- Turns with the handle shaft of a fused switch, picks up a spring-loaded cam after free play, and blocks the cover while the switch is ON.
- Datum: shaft axis; angles from horizontal toward the cover, in OFF. The handle turns 105 degrees toward ON, and angles fall.
- Shaft: 15 mm square with corners turned to 20, set at 13 degrees. From the shaft's shoulder to the cam pin's collar there is 4.5 mm.
- Cam pin: 12 diameter, radius 28, at 20 degrees; to be driven after 35 degrees, either way.
- Fixed post: 16 diameter, radius 32, at 238 degrees; to be cleared over the full swing.
- Cover keeper: its toe hangs near 90 degrees, 3 wide, with its middle 1 mm from the axis toward 180 degrees, 30 to 38 above the axis. It must lift out in OFF only.
- Pawl tooth: tip 42.5 beside the axis, top face 7.5 above it. It drops in at OFF and must block turning.
- Hand torque up to 44 N m. 1,500 a year.

Everything this piece meets lies in one plane, so one flat plate can do it all. I laser-cut it from 4 mm C45, which fits the 4.5 mm of room. At 44 N m the cam pin presses with 44 / 0.028 = 1.6 kN, or 33 MPa on 12 x 4 mm.

A 12.3 mm arc slot gives the pin its 35 degrees of free play. An 18 mm slot clears the fixed post. The rim has a radius of 50 mm, with a gap from 80 to 97 degrees where the keeper's toe lifts out in OFF. Behind the gap a groove from radius 28 to 40 takes the toe, and the 10 mm rim above it becomes a finger that holds the cover. The finger's tip is bevelled inside, to draw a sagging cover shut.

A notch with a flat upper face catches the pawl's tooth. The square hole has 0.3 mm of play. Tumbling takes off the laser's burr before zinc.

The model, in build123d:

```python
"""Driver. Keyed to the shaft. It turns the cam after free play; its rim is the finger that locks the cover, and has the pawl's notch."""

from math import cos, degrees, radians, sin
from build123d import *

def polar(radius, angle, centre=(0, 0)):
    return centre[0] + radius * cos(radians(angle)), centre[1] + radius * sin(radians(angle))


PLATE = 4
PLAY = 0.3
KEY = 20
KEY_FLATS = 15
HANDLE_DROOP = 13
CAM_SWING = 70
DRIVER_PLAY = 35
HANDLE_SWING = CAM_SWING + DRIVER_PLAY
PIN, PIN_R, PIN_ANGLE = 12, 28, 20
STOP, STOP_R, STOP_ANGLE, STOP_PLAY = 16, 32, 238, 2
NOTCH = (42.5, 9)
CUT, COMMON = Mode.SUBTRACT, Mode.INTERSECT


def discs(diameter, *centres, mode=Mode.ADD):
    with Locations(*centres or [(0, 0)]):
        Circle(diameter / 2, mode=mode)


def sector(radius, start, end, mode=Mode.ADD):
    with BuildSketch() as shape:
        with BuildLine():
            rim = CenterArc((0, 0), radius, start, end - start)
            Polyline(rim @ 1, (0, 0), rim @ 0)
        make_face()
        fillet(vertices().sort_by_distance((0, 0, 0))[1:], 3)
    add(shape.sketch, mode=mode)


def bow(radius, start, sweep, width, centre=(0, 0), mode=Mode.ADD):
    with BuildLine() as path:
        CenterArc(centre, radius, start, sweep)
    SlotArc(path.edges()[0], width, mode=mode)


def track(radius, start, sweep, pin, play=PLAY):
    """An arc slot whose ends stop a pin after the sweep."""
    short = degrees((play / 2 - 0.05) / radius)
    bow(radius, start + short, sweep - 2 * short, pin + play, mode=CUT)


def square(play=0.0, angle=0, mode=Mode.ADD):
    with BuildSketch() as shape:
        Circle((KEY + play) / 2)
        Rectangle(KEY_FLATS + play, KEY_FLATS + play, rotation=angle, mode=COMMON)
    add(shape.sketch, mode=mode)


def keyhole(angle=0):
    square(PLAY, angle, CUT)


y, z = NOTCH
with BuildPart() as driver:
    with BuildSketch():
        sector(50, 97, 440)
        discs(56)
        bow(34, 88, HANDLE_SWING + 6, 12, mode=CUT)
        Polygon(polar(39, 96), polar(44, 96), polar(39, 114), align=None, mode=CUT)  # draws a sagging cover shut
        Polygon((y, z), (y, z - 8), (y + 10, z - 18), (y + 10, z), align=None, mode=CUT)
        track(STOP_R, STOP_ANGLE, HANDLE_SWING, STOP, STOP_PLAY)
        track(PIN_R, PIN_ANGLE, DRIVER_PLAY, PIN)
        keyhole(HANDLE_DROOP)
    extrude(amount=PLATE)

result = driver.part
```
